- Pushing this button tests a breaker's trip by hand. Within 3.4 mm it must turn the trip bar past 6.5°, where the latch lets go; the bar's own stop is at 9.5°.
- Datum: centre of the front cover's opening, at the cover's underside. The opening is 13.1 x 4.4, and its arched surround stands 3.2 high at the load-end rim and 4.1 at the line-end rim.
- Trip bar: axis 7.4 towards the load end and 22 below. Its finger is 19.4 wide, with a round tip of radius 1.2 centred 6.9 below the datum.
- The handle's shield, 15 wide, can pass between button and case, up to 8 below the datum.
- Main cover: deck 15 below and 2.5 thick, with slots 2.2 x 3.5 at ±17.3. Posts at ±13.2 end 8.5 below, with 2.7 bores down to 14.4.
- Two return springs on the posts, 3.8 outside and 7 long, give 2 N each.
- The button must stay in place with the front cover off.
- Yearly need: 100,000.

A straight push must become a turn of the bar, on both sides of a handle shield that may be in the way. So two ramps reach down, each 1.8 wide, with 0.5 between them and the shield. They slope 30° from the push, and the full 3.4 mm turns the bar about 9°, well past the 6.5° it needs.

The part is injection moulded in flame-retardant polycarbonate, which is tough enough for snap claws. Each claw bends 0.5 to pass its slot. At 16 long and 1.3 thick that strains it 1.5 x 1.3 x 0.5 / 16² = 0.4%. The hooks then hold under the deck against the springs. They stick out beyond the ends of the 36 mm flange, so nothing covers them along the mould's pull and no slide is needed.

Two 2.6 mm pins run through the springs into the posts. They guide the button and end its stroke at the bottom of the bores. The face stands 3.4 above the datum. That is 0.7 under the surround's rim at the line end, but 0.2 proud of it at the load end. A passing hand may nudge it there, but the latch lets go only after about 2.4 mm.

CAD program (build123d, mm):

```python
"""Trip button, drawn in its place in the breaker: X across the poles, Y towards the line end, Z out to the front.

The brief's datum lies at (0, 46.4, 82).
"""

from build123d import *

CUT, DRAFT, PLAY = Mode.SUBTRACT, 0.6, 0.1


def turn(point, angle):
    return Vector(point).rotate(Axis.Z, angle)


WIDTH = 76
LENGTH = 130
SIDES = (-1, 1)
SEAM = 45
CEILING = 64.5
DECK = 67
NOSE = 84
AUX_WALL = 2
SLOT_W = 13
BUTTON_Y = 46.4
BUTTON_L = 4
BUTTON_FLANGE = 80.5
BUTTON_SPRINGS, GUIDE_D, GUIDE_END = [(s * 13.2, BUTTON_Y) for s in SIDES], 2.6, 71
CLAW_X, CLAW_W, CLAW_Z = 18, 3, CEILING - PLAY
BAR = Vector(39, 60)
FINGER, FINGER_R, FINGER_W, RAMP = Vector(7.3, 15.1), 1.2, 19.4, 30


def rounded(*corners, r=0, mode=Mode.ADD):
    """Sketches a polygon with corners of radius r; a third number gives a corner its own."""
    points, bends = [Vector(*tuple(c)[:2]) for c in corners], []
    for before, point, after, corner in zip(points[-1:] + points, points, points[1:] + points, corners):
        radius = corner[2] if isinstance(corner, tuple) and len(corner) == 3 else r
        a, b = (before - point).normalized(), (after - point).normalized()
        run, middle = radius * (a + b).length / (a - b).length, radius * (2 / (a - b).length - 1)
        bends.append([point + a * run, point + (a + b).normalized() * middle, point + b * run] if radius else [point])
    with BuildLine(mode=Mode.PRIVATE) as outline:
        for bend, following in zip(bends, bends[1:] + bends):
            if len(bend) > 1:
                ThreePointArc(*bend)
            Line(bend[-1], following[0])
    make_face(outline.edges(), mode=mode)


def drafted(sketch, amount, mode=Mode.ADD, taper=DRAFT):
    """Extrudes a sketch with draft, so that it narrows as it goes."""
    prisms = []
    for face in sketch.faces():
        way = face.normal_at() * amount
        prism = Solid.extrude(face, way)
        flanks = [f for f in prism.faces() if abs(f.normal_at().dot(way)) < 0.001]
        prisms.append(prism.draft(flanks, Plane(face.center(), z_dir=way), taper) if taper else prism)
    add(Part(prisms) if mode == Mode.INTERSECT else prisms, mode=mode)


def pad(width, ys, zs, xs=(0,), mode=Mode.ADD, r=0, taper=DRAFT):
    """Drafted pads or pockets, one at each x, that narrow from the first height to the second."""
    with BuildSketch(Plane.XY.offset(zs[0]), mode=Mode.PRIVATE) as plan:
        for x in xs:
            rounded((x - width / 2, ys[0]), (x + width / 2, ys[0]), (x + width / 2, ys[1]), (x - width / 2, ys[1]), r=r)
    drafted(plan.sketch, zs[1] - zs[0], mode, taper)


def posts(d, places, zs, mode=Mode.ADD, taper=DRAFT):
    """Drafted bosses or holes that narrow from the first height to the second."""
    with BuildSketch(Plane.XY.offset(zs[0]), mode=Mode.PRIVATE) as plan:
        discs(d, *places, mode=Mode.ADD)
    drafted(plan.sketch, zs[1] - zs[0], mode, taper)


def discs(d, *places, mode=CUT):
    with Locations(*places):
        Circle(d / 2, mode=mode)


def about(middle, length):
    return middle - length / 2, middle + length / 2


touch, top = BAR + FINGER + turn((FINGER_R, 0), RAMP), NOSE - AUX_WALL
y0, y1 = about(BUTTON_Y, BUTTON_L)
with BuildPart() as button:
    pad(SLOT_W - 0.3, (y0, y1), (top, NOSE + 1.4))
    pad(2 * CLAW_X, (y0, y1), (top, BUTTON_FLANGE), taper=0)  # flange and guide pins
    posts(GUIDE_D, BUTTON_SPRINGS, (BUTTON_FLANGE, GUIDE_END))
    with BuildPart():  # a ramp on each side of the handle's shield
        with BuildSketch(Plane.YZ):
            low, high = touch + turn((0, -0.8), RAMP), touch + turn((0, 5.7), RAMP)
            rounded(low, (y1 - PLAY, low.Y), (y1, high.Y), high)
        extrude(amount=CLAW_X, both=True)
        pad(1.8, (0, LENGTH), (top, DECK), [s * (FINGER_W / 2 - 0.8) for s in SIDES], Mode.INTERSECT)
    with BuildPart():  # claws keep it in the main cover
        with BuildSketch(Plane.XZ):
            rounded(*[(CLAW_X + x, z) for x, z in ((0, top), (-1.3, top), (-1, CLAW_Z - 2.4), (0, CLAW_Z - 2.4),
                                                   (0.9, CLAW_Z - 0.5), (0.9, CLAW_Z), (0.2, CLAW_Z))])
            mirror(about=Plane.YZ)
        extrude(amount=-LENGTH)
        pad(WIDTH, about(BUTTON_Y, CLAW_W), (top, SEAM), mode=Mode.INTERSECT)

result = button.part
```
